A turntable aims a flywheel unit inside a hopping rover. Datums: its axis and top face. It runs on two flanged bearings, 15 mm outside, with flanges 16.5 × 0.8 mm whose outer faces lie 9.2 mm below and 7.8 mm above the top. The flywheel's bracket has a 19 mm centring bore and M2 screws at x ±12.4, y 4.5 and 19.6 mm. A gearmotor's 12.95 mm spigot enters at radius 18 mm, 215°, with M2 screws 9.5 mm to each side. At 315° come a 3.95 mm peg at 12.7 mm and a board's M2 screws 17.5 mm out, ±7.5 mm across; a row of solder joints stands out under the board, 20.3 to 29.1 mm from the axis. A 2.5 mm stop peg sits at 32.5 mm, 90°; a 3 × 1.5 mm magnet underneath at 27 mm, 225°. Stay within 40 mm radius, and above screw heads 3.6 mm below the top; only the hub goes lower, inside a fixed gear's 18.6 mm bore. Launch puts 90 N sideways, 22 mm up. Two a year, -50 to 80 °C.

Bearing seats, centring collar and disc must run true to one axis, so the piece is turned from aluminium 7075-T6, then drilled and milled.

The disc is 70 mm across, which leaves metal round the stop peg, and 3 mm thick, which clears the screw heads by 0.6 mm. The hub is 15.4 mm long, and both bearing flanges rest on its ends. Its outside of 17.6 mm leaves 0.5 mm all round in the gear's bore. One straight bore of 15.01 mm takes both bearings in line. At -50 °C the hub shrinks about 0.014 mm onto the steel rings, so the 0.01 mm of play leaves only a light squeeze.

A collar of 18.95 mm centres the bracket. A 13 mm hole takes the gearmotor's spigot, and eight M2 threads hold bracket, drive and board. The stop peg is pressed into a 2.48 mm hole, and the magnet has a pocket in the underside. Four 13 mm windows save about 4.5 g, and the one at 315° keeps the board's solder joints off the metal.

CAD program (CadQuery, mm):

```python
"""Turntable."""

import math
import cadquery as cq

DECK_T = 0.8
LUG_H = 5
RING_H = LUG_H
BASE_Z = DECK_T + RING_H
TABLE_BOARD_AZ = 315
TABLE_BOARD_SCREWS = [(17.5, 7.5), (17.5, -7.5)]
FLANGE_SINK = 0.6
PLAY = 0.05
BEARING_OD = 15
BEARING_LIP = 0.8
SHOULDER_H = 0.4
BEARING_SPAN = 17
BEARING_PLAY = 0.01
FLANGE_TOP = BASE_Z + FLANGE_SINK
BEARING_Z = FLANGE_TOP + SHOULDER_H
TABLE_Z = 16
NUT_Z = BEARING_Z + BEARING_SPAN
MODULE = 0.4
GEAR_TEETH = 75
PINION_TEETH = 15
CENTRES, DRIVE_AZ = MODULE * (GEAR_TEETH + PINION_TEETH) / 2, 215
TABLE_D, TABLE_T, HUB_D, COLLAR_D, COLLAR_H = 70, 3, 17.6, 19, 1.2
HUB_L, HUB_UP = TABLE_Z - BEARING_Z - BEARING_LIP, NUT_Z - BEARING_LIP - TABLE_Z  # below and above the table's top
WINDOW_D, WINDOW_R, WINDOW_AZ = 13, 24.5, (20, 160, 270, TABLE_BOARD_AZ)
MOUNT_SEAT = 13
EAR_R = 9.5
GUIDE_SEAT = 4
GUIDE_X = 12.7
MAGNET_D = 3
MAGNET_H = 1.5
HOME_R = 27
HOME_AZ = 225
DOWEL_HOLE = 2.48
PEG_R = 32.5
DOG_AZ = 270
BRACKET_SCREWS = [(s * 12.4, y) for y in (4.5, 19.6) for s in (1, -1)]
EDGE = 0.3  # lead-in chamfers


def polar(r, az):
    return r * math.cos(math.radians(az)), r * math.sin(math.radians(az))


def ring_of(r, azimuths):
    return [polar(r, az) for az in azimuths]


def turned(points, az):
    """The points, turned by az about the table's axis."""
    return [polar(math.hypot(x, y), az + math.degrees(math.atan2(y, x))) for x, y in points]


def half_section(points):
    """The section of a turned piece, from (radius, z)."""
    return cq.Workplane("XZ").polyline(points).close()


MOUNT_SCREWS = turned([(CENTRES, s * EAR_R) for s in (1, -1)], DRIVE_AZ)
TABLE_TAPS = [*BRACKET_SCREWS, *MOUNT_SCREWS, *turned(TABLE_BOARD_SCREWS, TABLE_BOARD_AZ)]
COLLAR_R, HUB_BORE_R = (COLLAR_D - PLAY) / 2, (BEARING_OD + BEARING_PLAY) / 2  # the hub shrinks 0.014 on the rings at -50 C
TABLE_TOP = [(HUB_D / 2 - EDGE, HUB_UP), (HUB_D / 2, HUB_UP - EDGE), (HUB_D / 2, COLLAR_H), (COLLAR_R - EDGE, COLLAR_H), (COLLAR_R, COLLAR_H - EDGE), (COLLAR_R, 0),
             (TABLE_D / 2 - EDGE, 0), (TABLE_D / 2, -EDGE)]
TABLE_UNDERSIDE = [(HUB_D / 2, -HUB_L), (HUB_D / 2, -TABLE_T), (TABLE_D / 2 - EDGE, -TABLE_T), (TABLE_D / 2, EDGE - TABLE_T)]
TABLE_BORE = [(HUB_BORE_R + 0.2, HUB_UP), (HUB_BORE_R, HUB_UP - 0.2), (HUB_BORE_R, 0.2 - HUB_L), (HUB_BORE_R + 0.2, -HUB_L)]

table = (
    half_section(TABLE_TOP + TABLE_UNDERSIDE[::-1] + TABLE_BORE[::-1])
    .revolve(360, (0, 0, 0), (0, 1, 0))
    .copyWorkplane(cq.Workplane("XY", origin=(0, 0, HUB_UP)))
    .pushPoints(ring_of(WINDOW_R, WINDOW_AZ))
    .hole(WINDOW_D)
    .pushPoints([polar(CENTRES, DRIVE_AZ)])
    .hole(MOUNT_SEAT)
    .pushPoints([polar(GUIDE_X, TABLE_BOARD_AZ)])
    .hole(GUIDE_SEAT)
    .pushPoints(TABLE_TAPS)
    .hole(2)  # M2
    .pushPoints([polar(PEG_R, DOG_AZ - 180)])
    .hole(DOWEL_HOLE)
    .copyWorkplane(cq.Workplane("XY", origin=(0, 0, -TABLE_T)))
    .pushPoints([polar(HOME_R, HOME_AZ)])
    .circle(MAGNET_D / 2 + PLAY)
    .cutBlind(MAGNET_H)
)

result = table
```
